Here's the lower left suspension arm of a small gravel rover, 20 a year. It swings about 20 degrees below level and 7 above. Measure from the middle of its inner hinge: x rearward, outward along the arm, and up from the plane of its hinges.

The inner hinge straddles a block 26 mm long on a 3 mm pin along x. The clips on that pin leave 40.5 mm. The outer hinge is parallel, 70 mm out, and straddles a wheel carrier 14 mm long, with 25.5 mm between clips. The shock ends in a ball joint with its centre at x = 4.5, 38 mm out and 8.5 mm up. Its hollow ball is 7 mm long along x and takes an M3 screw.

When the rover falls and the shock is solid, the outer hinge is pushed up with 125 N and outward with 75 N, with the arm at the top of its swing.

Between the shock and the outer hinge this arm is a short cantilever. At the top of its swing 115 N of the load act square to it, and over 32 mm that is 3.7 N m at the shock. I want depth there without weight. So it is a frame 7 mm thick, with two rails about 4 mm wide and crossed 2.5 mm ribs that stop it racking. Under the shock it is filled from rail to rail, so that the whole frame shares the load. The frame's worst section is at the filling's outer edge, 23 mm from the outer hinge. There rails and ribs are together 13 mm wide, and 2.6 N m bring them to about 25 MPa; PA12 holds roughly 45.

Sintering suits it, because forks, ribs and a standing lug would otherwise need supports or several setups.

The forks are 40 and 25 mm wide outside, with gaps of 26.5 and 14.5 mm, so both hinges have 0.5 mm of end play. Each fork is 9 mm round at its hinge. Its 3.1 mm bores are reamed in line, with a countersunk mouth on one side to start the pin.

The shock's lug is 4 mm thick and stands behind the ball, from x = 8 to 12. Its broad foot is part of the filling, which lies 29 to 47 mm out and is the full 7 mm thick.

The filling costs about 2 g. A foot joined to the rear rail alone would save them, but it would twist that rail too hard. At the top of the swing the solid shock leans inward at 53 degrees to the arm and presses the ball down with about 180 N, some 8.5 mm in front of the rail's middle. That is 1.5 N m. Even if half went each way along the rail, its 3.8 by 7 mm section would see 31 MPa of shear, and PA12 takes about 26. With the filling, both rails and the ribs come into play. The ball is only 4.5 mm behind the middle of the arm, which leaves 0.8 N m of twist. Even if the two rails took it without the ribs, they would see 17 MPa.

The model, in build123d:

```python
"""Left arm."""

from build123d import *

LEFT, RIGHT = -1, 1
SIDES = (LEFT, RIGHT)
M3_CLOSE = 3.2
RUN = 0.25  # gap at each end of a printed hinge
BULKHEAD_L = 26
ARM_L = 70
ARM_T = 7
ARM_W = 40
ARM_TIP_W = 25
ARM_RAIL = 4
ARM_RIB = 2.5
ARM_FILL_W = 28  # ends inside both rails
HINGE_R = 4.5
PIN_BORE = 3.1
PIN_MOUTH_D = 4
CARRIER_L = 14
SHOCK_X = 4.5
SHOCK_FOOT = (38, 8.5)
BALL_L = 7
EAR_T = 4
EAR_R = 3.8
ALONG_X, AGAINST_X = Rot(0, 90, 0), Rot(0, -90, 0)


def handed(part, side):
    return part if side == RIGHT else mirror(part, Plane.XZ)


side = LEFT

root, tip, root_gap, tip_gap = ARM_W / 2, ARM_TIP_W / 2, BULKHEAD_L / 2 + RUN, CARRIER_L / 2 + RUN
near, far, lug_x = 7, ARM_L - 8, SHOCK_X + BALL_L / 2
half = [(root_gap, near), (root_gap, 0), (root, 0), (root, near + 3), (tip, far - 2), (tip, ARM_L), (tip_gap, ARM_L), (tip_gap, far)]
window = [(s * x, y) for s in SIDES for x, y in [(root - ARM_RAIL, near + ARM_RAIL), (tip - ARM_RAIL + 0.5, far - ARM_RAIL)][::s]]
with BuildPart() as arm:
    with BuildSketch() as plan:
        Polygon(*((s * x, y) for s in SIDES for x, y in half[::s]), align=None)
        Polygon(*window, align=None, mode=Mode.SUBTRACT)
        with BuildLine():
            Line(window[0], window[2])
            Line(window[1], window[3])
        trace(line_width=ARM_RIB)
        with Locations((0, SHOCK_FOOT[0])):  # the filling ties the shock's lug to both rails and the ribs
            Rectangle(ARM_FILL_W, 18)
    extrude(amount=ARM_T / 2, both=True)
    for y, inner, outer in ((0, root_gap, root), (ARM_L, tip_gap, tip)):
        with Locations(*(Pos(s * (inner + outer) / 2, y, 0) * ALONG_X for s in SIDES)):
            Cylinder(HINGE_R, outer - inner)
    with BuildSketch(Plane.YZ.offset(lug_x)) as lug:
        with Locations((SHOCK_FOOT[0], 0)):
            Trapezoid(18, SHOCK_FOOT[1] + EAR_R + 0.5, 66, align=(Align.CENTER, Align.MIN))
        fillet(lug.vertices().group_by(Axis.Y)[-1], EAR_R)
    extrude(amount=EAR_T)
    with Locations(Pos(-root, 0, 0) * AGAINST_X, Pos(-tip, ARM_L, 0) * AGAINST_X):
        CounterSinkHole(PIN_BORE / 2, PIN_MOUTH_D / 2, ARM_W, 90)
    with Locations(Pos(lug_x, *SHOCK_FOOT) * ALONG_X):
        Hole(M3_CLOSE / 2)

result = handed(arm.part, side)
```
